Your part is the output shaft of a sealed valve actuator. Heights are from the case's underside. It runs in a 14 mm bush from 7.5 to 23.4, whose 22 mm flange faces down, and in an 8 mm bush from 36.6 to 41.6. A gear, 5.5 mm thick, turns on the lower bush's end at 23.4 and drives the shaft through a 9.5 mm square hole with 1 mm corner radii. Below, two 5 mm hardened pins, opposite each other 15 mm from the axis, hang from the shaft to -27.7. A coupling slides on them; with the valve shut, its middle is at -21.4. The torque is 1.8 N m, shared by the pins. On an overrun the valve stem's end must stop against the shaft at 0.3, with 1,160 N. The case leaves a 39 mm well up to 7.4. The lower bush must be sealed to IP66 against wash-down and acid fumes. 2,000 a year.

Disc, shaft and stop face are turned as one piece, with both journals in one chucking so that they run true. 303 stainless turns easily; it pits sooner than 316 in chloride fumes, which I accept.

The disc is 38 mm across and 7 mm thick, to hold the pins. Each carries 1,800 / 30 = 60 N, acting 25.2 mm from the middle of its hole. The hole's wall then sees about 6 x 60 x 25.2 / (5 x 7²) ≈ 37 MPa. The holes are 4.98 mm, for a press fit. The disc's plain underside at 0.3 is the stop for the stem.

The journals are 13.92 and 7.92 mm, 0.08 under their bushes. A groove with an 11.4 mm root takes a 1.5 mm ring, squeezed 0.2 / 1.5 = 13 %, which keeps the drag low.

The gear's square is 9.45 mm, with its corners turned to 12 mm so that they clear the radii in the hole. A clip groove above it holds the gear.

The part in FreeCAD (millimetres):

```python
"""Drive wheel. Disc for the drive pins, journal with its seal groove, square for the gear, clip groove and upper journal."""

import FreeCAD as App
import Part
from FreeCAD import Vector
from math import cos, radians, sin

SQUARE = 9.5
SQUARE_PLAY = 0.05
SQUARE_CORNERS = 12
PIN_D = 5
PIN_R = 15
PIN_ANGLE = 30
OUTPUT_T = 5.5
TOP_Z = 38.6
TOP_T = 3
DISC_D, DISC_Z, DISC_TOP = 38, 0.3, 7.3
JOURNAL_D, SPIGOT_D, OUTPUT_GEAR_Z = 14, 8, 23.4
RUN_PLAY = 0.08
CLIP_Z = OUTPUT_GEAR_Z + OUTPUT_T + 0.1
SEAL_Z, SEAL_ROOT, SEAL_W, CLIP_D, CLIP_W = 11, 11.4, 2, 6, 0.75


def polar(r, angle):
    return r * cos(radians(angle)), r * sin(radians(angle))


PINS = [polar(PIN_R, PIN_ANGLE + a) for a in (0, 180)]


def turned(*points):
    """A round piece from its half section, given as (radius, place along the axis)."""
    outline = Part.makePolygon([Vector(x, 0, z) for x, z in points + points[:1]])
    return Part.Face(outline).revolve(Vector(0, 0, 0), Vector(0, 0, 1), 360)


def holes(z, places, d, depth):
    """Holes down into a face at height z."""
    return [Part.makeCylinder(d / 2, depth, Vector(x, y, z - depth)) for x, y in places]


def flats(side, low, high):
    """What is milled off a shaft to leave the drive square."""
    width = side - SQUARE_PLAY
    square = Part.makeBox(width, width, high - low, Vector(-width / 2, -width / 2, low))
    return Part.makeCylinder(side, high - low, Vector(0, 0, low)).cut(square)


r, spigot, clip, top = (JOURNAL_D - RUN_PLAY) / 2, (SPIGOT_D - RUN_PLAY) / 2, CLIP_Z, TOP_Z + TOP_T
wheel = turned((0, DISC_Z), (DISC_D / 2 - 0.5, DISC_Z), (DISC_D / 2, DISC_Z + 0.5), (DISC_D / 2, DISC_TOP - 0.5), (DISC_D / 2 - 0.5, DISC_TOP),
               (r, DISC_TOP), (r, SEAL_Z), (SEAL_ROOT / 2, SEAL_Z), (SEAL_ROOT / 2, SEAL_Z + SEAL_W), (r, SEAL_Z + SEAL_W),
               (r, OUTPUT_GEAR_Z - 0.8), (r - 0.3, OUTPUT_GEAR_Z), (SQUARE_CORNERS / 2, OUTPUT_GEAR_Z), (SQUARE_CORNERS / 2, clip),
               (CLIP_D / 2, clip), (CLIP_D / 2, clip + CLIP_W), (spigot, clip + CLIP_W), (spigot, top - 0.5), (spigot - 0.5, top), (0, top))
wheel = wheel.cut(flats(SQUARE, OUTPUT_GEAR_Z, clip))
wheel = wheel.cut(holes(DISC_TOP, PINS, PIN_D - 0.02, DISC_TOP))

result = wheel
Part.show(result)
```
